- The hand of a robot wrist: it swings ±125° about x and carries the tool's reducer. Datum: crossing of the wrist axes, z toward the tool.
- Tool reducer: face z 182, pilot 122 mm, body down to z 154, twelve M6 on a 142 circle, a 6 mm dowel at x 0, y 71.
- Drive plate: plane x −133, four M10 at y ±13, ±39, z 146; two 10 mm dowels at y ±39, z 124.
- On the other side, a bearing 60 × 78 × 10 at x 70 to 80, with a 60 × 75 × 8 seal inboard.
- A cross-shaft cartridge, 56 mm, at z 112.5; its shim seats at x 70, four M4 on a 69 circle.
- Two 117.5 mm gears at z 0 and 112.5, x 82 to 96, under a cover at x 101. Its six M4: y ±58 at z 56.25, y ±44.2 at z −49 and 161.5.
- In the nose, two 53.5 mm mitre gears, whose axes cross at x 0, z 112.5.
- Keep clear of the wrist body: radius 110 for x below −50, 53 from x −14 to 56. At full swing, also of its neck, which runs about z. As seen with the hand straight, its radius is 48 at z −60, 50 at −100, 61 at −135 and 62 at −157; a pad stands out to y 67 from z −155 to −137; its flange has radius 90 from z −175 to −163.
- Peak 2,450 N m about x. Grease inside, spatter outside. Yearly need: 300.

Drive comes in on one side and support on the other, so the hand is a one-piece fork: a bridge to the drive plate, a round nose for the reducer, and a cheek with the gear pockets. I cast it in ductile iron in sand and machine it from five sides.

- The bridge starts at z 112, which clears the wrist body's 110 mm radius. It is 104 mm wide, so the dowels can stand 78 mm apart. If the screws' friction gave nothing, each would take 2,450 / 0.078 = 31 kN. Their holes go 22 mm deep.
- The cheek is 142 mm wide with two 122 mm pockets. That leaves about 2 mm round the gears and a 10 mm rim for the cover's seal.
- The cartridge bore and its seat are machined from the cheek's side, like the bearing's seat, so both shafts lie parallel.
- The nose's dome has walls of about 8 mm to save weight at the arm's end.
- At full swing the dome comes too near the wrist body's neck. The centre of its 30 mm rounding then lies 79.5 mm from the neck's axis, and the neck's radius there is 48.4 mm: 79.5 − 30 − 48.4 leaves about 1 mm. Both are rough castings and can be out by more, so they may touch. The rounding must grow to 36 mm, which leaves 87.4 − 36 − 48.4 = 3 mm, and the one inside from 22 to 26 mm, which keeps the 8 mm wall.
- Two M10 × 1 ports let grease in and out.

The model, in CadQuery:

```python
"""Bend housing."""

import math
import cadquery as cq

PITCH = {3: 0.5, 4: 0.7, 5: 0.8, 6: 1, 8: 1.25, 10: 1.5, 12: 1.75, 16: 2}  # ISO 261, coarse
LEAD_IN = 0.8  # chamfer at the mouth of each seat
PRESS = 0.012  # taken off the radius of the bearing's seat: 0.024 of interference on the diameter
DOWEL = {6: 16, 8: 20, 10: 30, 16: 40}  # ISO 8734 m6: length by diameter
DOWEL_FIT = 0.02


def polar(r, angle):
    return r * math.cos(math.radians(angle)), r * math.sin(math.radians(angle))


def ring(r, count, start=0.0):
    return [polar(r, start + 360 * k / count) for k in range(count)]


def face(way, at, about=(0, 0, 0)):
    """The plane that looks along way at that coordinate; on upright faces its y is the piece's z."""
    k, sign = "XYZ".index(way[1]), 1 if way[0] == "+" else -1
    origin, normal = list(about), [0, 0, 0]
    origin[k], normal[k] = at, sign
    return cq.Plane(tuple(origin), ((0, sign, 0), (-sign, 0, 0), (1, 0, 0))[k], tuple(normal))


REDUCER_6 = {
    "case_r": 79,
    "flange": (14, 36),  # depths of the case flange's two faces
    "pilot_r": 61,
    "case_points": ring(71, 12, 15),
    "case_pin": (6, polar(71, 90)),  # the dowel that clocks the case: diameter, point
}
OUTPUT_5 = face("-X", -133)
OUTPUT_6 = face("+Z", 218)
DRAFT = 1.5
CHEEK_BEARING = (60, 78, 10)
WRIST_SEAL = (60, 75, 8)
SEAL_BACK_R = 33
WRIST_ROOM_END = 34
CHEEK_X, CHEEK_R, CHEEK_FLOOR, CHEEK_POCKET_R = (58, 101), 71, 80, 61
CHEEK_SEAT_R, CHEEK_BEARING_AT, CHEEK_SEAL_AT = CHEEK_BEARING[1] / 2 - PRESS, CHEEK_FLOOR - CHEEK_BEARING[2], 61  # the seal lies inboard of the bearing, toward the open air
CROSS_AT = 2.5 * 45  # module and teeth of the side gears
CARTRIDGE_D, CARTRIDGE_FLANGE, CARTRIDGE_SHIM, CARTRIDGE_BOLT_R = 56, (84, 72), 2, 34.5  # its bore passes the mitre gear; flange: diameter, x of its underside
CARTRIDGE_SEAT, CARTRIDGE_SCREWS = face("+X", CARTRIDGE_FLANGE[1] - CARTRIDGE_SHIM, (0, 0, CROSS_AT)), ring(CARTRIDGE_BOLT_R, 4, 45)
NOSE_R, NOSE_FACE, NOSE_DOME_R, NOSE_CONE, NOSE_WALL = 77, OUTPUT_6.origin.z - REDUCER_6["flange"][1], 38, 142, 8
BRIDGE = (104, 112, 162)  # width along y, from z, to z
BRIDGE_SCREWS = [(y, 146) for y in (-39, -13, 13, 39)]
BRIDGE_DOWELS, BRIDGE_DOWEL_OUT = [(y, 124) for y in (-39, 39)], 9  # two round dowels, which take the torque of axis 5 as a couple; so far they stand into the plate
GEAR_COVER_SCREWS = [(y, CROSS_AT / 2) for y in (-58, 58)] + [(u, z + v) for z, a in ((0, 270), (CROSS_AT, 90)) for u, v in (polar(66, a - 42), polar(66, a + 42))]
MARK = (28, 9, 10)  # zero marks: width, length, height


def outline(points):
    """A closed outline; a third number rounds that corner."""
    sketch = cq.Sketch().polygon([p[:2] for p in points + points[:1]])
    for x, y, *radius in points:
        if radius:
            sketch = sketch.reset().vertices(cq.selectors.NearestToPointSelector((x, y, 0))).fillet(radius[0])
    return sketch.reset()


def slot(plane, width, length):
    """A round-ended slot that runs up from the plane's origin; length is between its centres."""
    return cq.Workplane(plane).center(0, length / 2).slot2D(length + width, width, 90)


def disc(plane, r, depth, points=((0, 0),)):
    """Round tools that go down into the metal."""
    return cq.Workplane(plane).pushPoints(list(points)).circle(r).extrude(-depth)


def seat(plane, r, depth):
    """A machined bore with its lead-in."""
    profile = [(0, -depth), (r, -depth), (r, -LEAD_IN), (r + LEAD_IN, 0), (0, 0)]
    tool = cq.Workplane("XZ").polyline(profile).close().revolve()
    return cq.Workplane(obj=tool.val().moved(plane.location))


def tapped(plane, points, m, depth):
    """Blind threads are drilled three pitches deeper."""
    tap_drill = round(m - PITCH[m] + 0.01, 1)
    return disc(plane, m / 2, depth, points).union(disc(plane, tap_drill / 2, depth + 3 * PITCH[m], points))


def dowel_holes(plane, points, d, depth=0):
    """Each takes half its pin, unless a depth is given."""
    return disc(plane, round(d - DOWEL_FIT, 2) / 2, depth or DOWEL[d] / 2 + 1, points)


def bend_housing_casting():
    cross, (height, z0, z1) = face("+X", 0, (0, 0, CROSS_AT)), BRIDGE
    pilot_r = REDUCER_6["pilot_r"]
    room_r, lean = NOSE_DOME_R - NOSE_WALL, CHEEK_X[0] + CHEEK_R * math.tan(math.radians(DRAFT))  # the cheek's inner side and the bridge have draft from y = 0

    nose = cq.Workplane("XZ").placeSketch(outline([
        (0, CROSS_AT - NOSE_DOME_R), (NOSE_DOME_R - 1, CROSS_AT - NOSE_DOME_R, 30), (NOSE_DOME_R + 4, CROSS_AT),
        (NOSE_R, NOSE_CONE, 12), (NOSE_R, NOSE_FACE), (0, NOSE_FACE),
    ])).revolve()
    neck = slot(cross, 2 * NOSE_DOME_R + 2, 25).extrude(CHEEK_X[0] + 3)

    cheek = slot(face("+X", CHEEK_X[0]), 2 * CHEEK_R, CROSS_AT).extrude(CHEEK_X[1] - CHEEK_X[0]).intersect(
        cq.Workplane("XY", origin=(0, 0, -200))
        .polyline([(CHEEK_X[0], 0), (lean, -CHEEK_R - 1), (CHEEK_X[1] + 9, -CHEEK_R - 1), (CHEEK_X[1] + 9, CHEEK_R + 1), (lean, CHEEK_R + 1)])
        .close()
        .extrude(600)
    )

    bridge = cq.Workplane("YZ", origin=(OUTPUT_5.origin.x, 0, 0)).placeSketch(outline([
        (0, z0), (height / 2, z0 + 1, 5), (height / 2, z1 - 1, 5),
        (0, z1), (-height / 2, z1 - 1, 5), (-height / 2, z0 + 1, 5),
    ])).extrude(-OUTPUT_5.origin.x).intersect(
        cq.Workplane("XY", origin=(0, 0, z0))
        .polyline([(-200, -height), (-32, -height), (-29, 0), (-32, height), (-200, height)])
        .close()
        .extrude(z1 - z0)
    )

    mark = cq.Workplane("XY", origin=(-MARK[0] / 2, -NOSE_R - MARK[2] + 2, NOSE_FACE - MARK[1])).box(
        MARK[0], MARK[2] + 3, MARK[1] - 1, centered=False
    )

    room = cq.Workplane("XZ").placeSketch(outline([
        (0, CROSS_AT - room_r), (room_r - 2, CROSS_AT - room_r, 22), (room_r + 4, CROSS_AT + 5),
        (pilot_r - 6, NOSE_CONE + 2), (pilot_r - 3, NOSE_CONE + 9), (pilot_r, NOSE_CONE + 9),
        (pilot_r, NOSE_FACE), (0, NOSE_FACE),
    ])).revolve()

    return (
        nose.union(neck)
        .union(cheek)
        .union(bridge)
        .union(mark)
        .cut(disc(face("+Z", NOSE_FACE + 20), REDUCER_6["case_r"] + 2, 20))
        .cut(disc(face("+X", CHEEK_X[1]), CHEEK_POCKET_R, CHEEK_X[1] - CHEEK_FLOOR, [(0, 0), (0, CROSS_AT)]))
        .cut(disc(face("+X", CHEEK_X[1]), SEAL_BACK_R, CHEEK_X[1] - CHEEK_X[0] + 1))
        .cut(room)
        .cut(slot(cross, 2 * room_r + 1, 40).extrude(WRIST_ROOM_END))
    )


bend = (
    bend_housing_casting()
    .cut(seat(face("+Z", NOSE_FACE), REDUCER_6["pilot_r"], 10))
    .cut(seat(face("+X", CHEEK_FLOOR), CHEEK_SEAT_R, CHEEK_BEARING[2]))
    .cut(disc(face("+X", CHEEK_BEARING_AT), WRIST_SEAL[1] / 2, CHEEK_BEARING_AT - CHEEK_SEAL_AT))
    .cut(disc(face("+X", CHEEK_FLOOR, (0, 0, CROSS_AT)), CARTRIDGE_FLANGE[0] / 2 + 0.5, CHEEK_FLOOR - CARTRIDGE_SEAT.origin.x))
    .cut(seat(CARTRIDGE_SEAT, CARTRIDGE_D / 2, CARTRIDGE_SEAT.origin.x - WRIST_ROOM_END + 1))
)

BEND_HOLES = {
    "reducer 6": tapped(face("+Z", NOSE_FACE), REDUCER_6["case_points"], 6, 15),
    "dowel 6": dowel_holes(face("+Z", NOSE_FACE), [REDUCER_6["case_pin"][1]], REDUCER_6["case_pin"][0]),
    "side plate": tapped(OUTPUT_5, BRIDGE_SCREWS, 10, 22),
    "bridge dowels": dowel_holes(OUTPUT_5, BRIDGE_DOWELS, 10, DOWEL[10] - BRIDGE_DOWEL_OUT + 1),
    "cover": tapped(face("+X", CHEEK_X[1]), GEAR_COVER_SCREWS, 4, 12),
    "cartridge": tapped(CARTRIDGE_SEAT, CARTRIDGE_SCREWS, 4, 8),
}
BEND_PORTS = {way: disc(face(way, side * (NOSE_DOME_R + 1), (27, 0, CROSS_AT - 4)), 10 / 2, 11) for way, side in (("+Y", 1), ("-Y", -1))}  # grease inlet and drain of the nose, for the tool's reducer and its mitre gears

for holes in (*BEND_HOLES.values(), *BEND_PORTS.values()):
    bend = bend.cut(holes)

result = bend
```
